- Closes the back of a servo motor and carries two cable connectors on top.
- Datum: housing's rear face, z rearward, y up, motor axis at the origin.
- Housing: 80 mm square with each corner cut back 10 mm, M3 threads at (±29, ±29), sealed with 1 mm rubber sheet.
- Inside: screw ears to 36.5 mm either side, and a dowel ear at x -20 to 36.5 mm below; resolver to z 19; a turning 13 mm nut to z 23; shaft end z 24.
- Connectors: flat seat at y 40, centres x ±15, z 13.5; base 25.7 mm square, four M2.5 x 8 screws on a 19.8 mm square, 5.4 mm of them below the seat; 14 mm lead grommet; O-ring 20 mm inside.
- Lead bundles pass round the nut at radius 30, z 17.5. Each needs a push-in tie, 3.5 mm hole, at radius 29, 30° and 150°.
- Splash and dust to IP64; knocks in handling.
- 6,000 needed yearly.

A closed box with screw bosses, ribs and tie points is a die casting at this volume, in A380. The mouth and the connector roof are milled, because both must seal.

It is 28 mm deep with a 3 mm floor, which leaves 1 mm behind the shaft end. The sheet lies in a 0.8 mm rebate inside a 1 mm lip. The lip stops against the housing along its four sides, so the rubber is squeezed by a fifth however hard the screws are pulled. At the cut-back corners the lip hangs free, and the rubber seals on the inner side of the screws.

The roof is 3.5 mm at the mouth, too thin for the connector threads. Two ribs take the inner screws and the corner bosses take the outer ones. The corner bosses are cored round the long M3 screws to avoid thick metal.

A collar with a 26 mm bore stands on the floor round the nut and fences the leads off it. Two small bosses have blind 3.5 mm holes for the ties, so the floor stays closed.

The model, in FreeCAD:

```python
"""Rear cover."""

import math
import FreeCAD as App
import Part
from FreeCAD import Vector

BODY_W, BODY_L = 80, 212
FLANGE_T = 7
LEAD_IN = 0.5
STOCK = 0.5  # on cast faces that are machined
DRAFT_IN = 3
CAST_R = 1
BLEND_R = 0.6
REAR_THREAD = 3
BASE_THREAD = 2.5
PITCH = {2.5: 0.45, 3: 0.5, 4: 0.7, 5: 0.8}
CLEARANCE = {2.5: 2.7, 3: 3.4, 4: 4.5}
DRILL_POINT = 140
HOUSING_L = 177
HOUSING_END = FLANGE_T + HOUSING_L
COVER_SCREWS = (58, 58)
REAR_BEARING, REAR_BEARING_Z = (12, 32, 10, 18.4), 171.5  # 6201-2RS C3, floating
REAR_BEARING_END = REAR_BEARING_Z + REAR_BEARING[2]
WAVE_ROOM = 3.5
SHIELD_WALL = 2
SPRING_SEAT = REAR_BEARING_END + WAVE_ROOM - HOUSING_END
RESOLVER_SEAT = SPRING_SEAT + SHIELD_WALL
RESOLVER_L = 16
RESOLVER_Z = HOUSING_END + RESOLVER_SEAT
RESOLVER_END = RESOLVER_Z + RESOLVER_L
COVER_LIP, REBATE_DEPTH, REBATE_R = 1, 0.8, 8  # the lip bears on the housing, and the gasket is squeezed by a fifth in its rebate
COVER_Z = HOUSING_END
COVER_L = BODY_L - COVER_Z
COVER_CORNER_D, COVER_EDGE, COVER_SEAM, COVER_SINK_D = 100.5, 0.8, 0.3, 8
COVER_DRAFT, COVER_DRAFT_IN = 0.9, 2
COVER_WALL, COVER_ROOF, COVER_BOSS_R, COVER_ROOM_R = 3, 3.5, 5, 4
COVER_RIB_W, COVER_RIB_H, COVER_RIB_R = 4.4, 8.6, 2
COVER_CORES, COVER_CORE_D = (60.4, 60.4), 9  # the bosses are hollow round their screws
GUARD_BORE, GUARD_D, GUARD_GAP = 26, 30, 0.7  # a collar on the floor fences the leads off the turning nut
ANCHOR_ANGLES, ANCHOR_D, ANCHOR_H, ANCHOR_HOLE, ANCHOR_DEPTH = (30, 150), 7.5, 2.5, 3.5, 4.2  # a boss on the floor for the tie of each bundle
ANCHOR_Z = COVER_L - COVER_WALL - ANCHOR_H
PORT_D, PORT_L, PORT_DEPTH = 14, 6, 6.2  # lead hole, and thread of the connector screws
CONNECTOR_X, CONNECTOR_BACK = 15, 14.5
CONNECTOR_Z = BODY_L - CONNECTOR_BACK
BASE_SCREWS = 19.8
LOOP_R = 30


def slope(angle):
    return math.tan(math.radians(angle))


def polar(r, angle):
    return r * math.cos(math.radians(angle)), r * math.sin(math.radians(angle))


def corners(spacing):
    return [(sx * spacing[0] / 2, sy * spacing[1] / 2) for sx, sy in ((1, 1), (-1, 1), (-1, -1), (1, -1))]


ANCHORS = [polar(LOOP_R * math.cos(math.radians(15)), angle) for angle in ANCHOR_ANGLES]


def outline(points, z=0):
    """A closed wire through points at height z; a third number rounds that corner."""
    flat = [Vector(p[0], p[1], z) for p in points]
    bends = []
    for i, point in enumerate(points):
        corner = flat[i]
        if len(point) == 2:
            bends.append((corner,))
            continue
        r = point[2]
        back = (flat[i - 1] - corner).normalize()
        ahead = (flat[(i + 1) % len(flat)] - corner).normalize()
        half = back.getAngle(ahead) / 2
        reach = r / math.tan(half)
        middle = corner + (back + ahead).normalize() * (r / math.sin(half) - r)
        bends.append((corner + back * reach, middle, corner + ahead * reach))
    edges = []
    for i, bend in enumerate(bends):
        if len(bend) == 3:
            edges.append(Part.Arc(*bend).toShape())
        edges.append(Part.LineSegment(bend[-1], bends[(i + 1) % len(bends)][0]).toShape())
    return Part.Wire(edges)


def turned(points):
    """A round piece about the z axis, from its half section (radius, z)."""
    section = Part.Face(outline(points).rotated(Vector(0, 0, 0), Vector(1, 0, 0), 90))
    return section.revolve(Vector(0, 0, 0), Vector(0, 0, 1), 360)


def drilled_depth(size, depth):
    """How deep the tap drill's full diameter goes under a thread of that depth."""
    return depth + 2.5 * PITCH[size]


def blind_hole(d, depth, drill, drilled):
    """A tapped or reamed hole along -z, with the drilled hole and its point below it."""
    tip = drilled + drill / 2 / slope(DRILL_POINT / 2)
    return turned([(0, 0), (d / 2 + 0.2, 0), (d / 2, -0.2), (d / 2, -depth), (drill / 2, -depth), (drill / 2, -drilled), (0, -tip)])


def tapped_hole(size, depth):
    return blind_hole(size, depth, size - PITCH[size], drilled_depth(size, depth))


def countersunk_hole(d, sink_d, depth):
    """A hole along -z with a 90 degree countersink."""
    return turned([(0, 0), (sink_d / 2, 0), (d / 2, -(sink_d - d) / 2), (d / 2, -depth), (0, -depth)])


def cover_room(inset):
    """The inside of the cover, inset from its mouth: it leaves a boss in each corner, and two ribs for the connectors' inner screws."""
    side, top, boss = BODY_W / 2 - COVER_WALL - inset, BODY_W / 2 - COVER_ROOF - inset, COVER_SCREWS[0] / 2 - COVER_BOSS_R - inset
    hollow, bulge, root = COVER_ROOM_R - inset, COVER_BOSS_R + inset, COVER_RIB_R - inset
    rib, half, tip = CONNECTOR_X - BASE_SCREWS / 2, COVER_RIB_W / 2 + inset, BODY_W / 2 - COVER_RIB_H - inset
    cheek = CONNECTOR_X + BASE_SCREWS / 2 - half
    right = [(boss, -side, hollow), (boss, -boss, bulge), (side, -boss, hollow), (side, boss, hollow), (cheek, boss, bulge), (cheek, top, root)]
    right += [(rib + half, top, root), (rib + half, tip, half - 0.5), (rib - half, tip, half - 0.5), (rib - half, top, root)]
    return right + [(-x, y, r) for x, y, r in reversed(right)]


def cover_casting():
    """The cover as it leaves the die, parted at its mouth."""
    top_stock = STOCK + 0.2
    half, height = BODY_W / 2, COVER_L + STOCK
    draft = height * slope(COVER_DRAFT)
    block = Part.makeLoft([
        outline([(-half + d, -half + d), (half - d, -half + d), (half - d, half + top_stock - d), (-half + d, half + top_stock - d)], z)
        for d, z in ((0, -STOCK), (draft, COVER_L))
    ], True, True)
    casting = block.common(Part.makeCone(COVER_CORNER_D / 2, COVER_CORNER_D / 2 - draft, height, Vector(0, 0, -STOCK)))
    casting = casting.makeChamfer(COVER_EDGE, [e for e in casting.Edges if abs(e.CenterOfMass.z - COVER_L) < 0.01])

    floor = COVER_L - COVER_WALL
    room = Part.makeLoft([outline(cover_room((z + STOCK) * slope(COVER_DRAFT_IN)), z) for z in (-STOCK, floor)], True, True)
    casting = casting.cut(room)
    casting = casting.makeFillet(CAST_R, [e for e in casting.Edges if abs(e.CenterOfMass.z - floor) < 0.01])

    tip, bore, rim = RESOLVER_END + GUARD_GAP - COVER_Z, GUARD_BORE / 2, GUARD_D / 2
    lean = (floor - tip) * slope(DRAFT_IN)
    guard = turned([(bore - 2, floor + 1), (bore - 2, floor), (bore - lean, floor, CAST_R), (bore, tip, 0.4), (rim, tip, 0.4), (rim + lean, floor, CAST_R), (rim + 2, floor), (rim + 2, floor + 1)])
    boss = ANCHOR_D / 2 + ANCHOR_H * slope(DRAFT_IN)
    anchor = turned([(0, ANCHOR_Z), (ANCHOR_D / 2, ANCHOR_Z, 0.4), (boss, floor, BLEND_R), (boss + 1, floor), (boss + 1, floor + 1), (0, floor + 1)])
    casting = casting.multiFuse([guard] + [anchor.translated(Vector(x, y, 0)) for x, y in ANCHORS]).removeSplitter()

    deep = floor - 1
    core = turned([(0, -STOCK), (COVER_CORE_D / 2, -STOCK), (COVER_CORE_D / 2 - deep * slope(COVER_DRAFT_IN), deep, CAST_R), (0, deep)])
    return casting.cut([core.translated(Vector(x, y, 0)) for x, y in corners(COVER_CORES)])


def connector_screws():
    """Where the eight screws stand on the cover's roof: x and z."""
    return [(side * CONNECTOR_X + x, CONNECTOR_Z - COVER_Z + z) for side in (1, -1) for x, z in corners((BASE_SCREWS, BASE_SCREWS))]


def rebate_outline():
    """An octagon inside the lip of the cover's mouth."""
    half, diagonal = BODY_W / 2 - COVER_LIP, COVER_CORNER_D / 2 - 1.5 * COVER_LIP
    flat = round(diagonal * math.sqrt(2) - half, 2)
    return [(x * c - y * s, x * s + y * c, REBATE_R) for c, s in ((1, 0), (0, 1), (-1, 0), (0, -1)) for x, y in ((half, flat), (flat, half))]


def make_cover():
    # machine the mouth and the roof
    cover = cover_casting().common(Part.makeBox(2 * BODY_W, 1.5 * BODY_W, BODY_W, Vector(-BODY_W, -BODY_W, 0)))
    mouth = min(cover.Faces, key=lambda f: f.CenterOfMass.z)
    cover = cover.makeChamfer(COVER_SEAM, mouth.OuterWire.Edges)
    cover = cover.cut(Part.Face(outline(rebate_outline())).extrude(Vector(0, 0, REBATE_DEPTH)))

    screw = countersunk_hole(CLEARANCE[REAR_THREAD], COVER_SINK_D, COVER_L)
    cover = cover.cut([screw.translated(Vector(x, y, COVER_L)) for x, y in corners(COVER_SCREWS)])

    port = countersunk_hole(PORT_D, PORT_D + 2 * LEAD_IN, PORT_L).rotated(Vector(0, 0, 0), Vector(1, 0, 0), -90)
    cover = cover.cut([port.translated(Vector(side * CONNECTOR_X, BODY_W / 2, CONNECTOR_Z - COVER_Z)) for side in (1, -1)])

    thread = tapped_hole(BASE_THREAD, PORT_DEPTH).rotated(Vector(0, 0, 0), Vector(1, 0, 0), -90)
    cover = cover.cut([thread.translated(Vector(x, BODY_W / 2, z)) for x, z in connector_screws()])

    return cover.cut([Part.makeCylinder(ANCHOR_HOLE / 2, ANCHOR_DEPTH, Vector(x, y, ANCHOR_Z)) for x, y in ANCHORS])


result = make_cover()
Part.show(result)
```
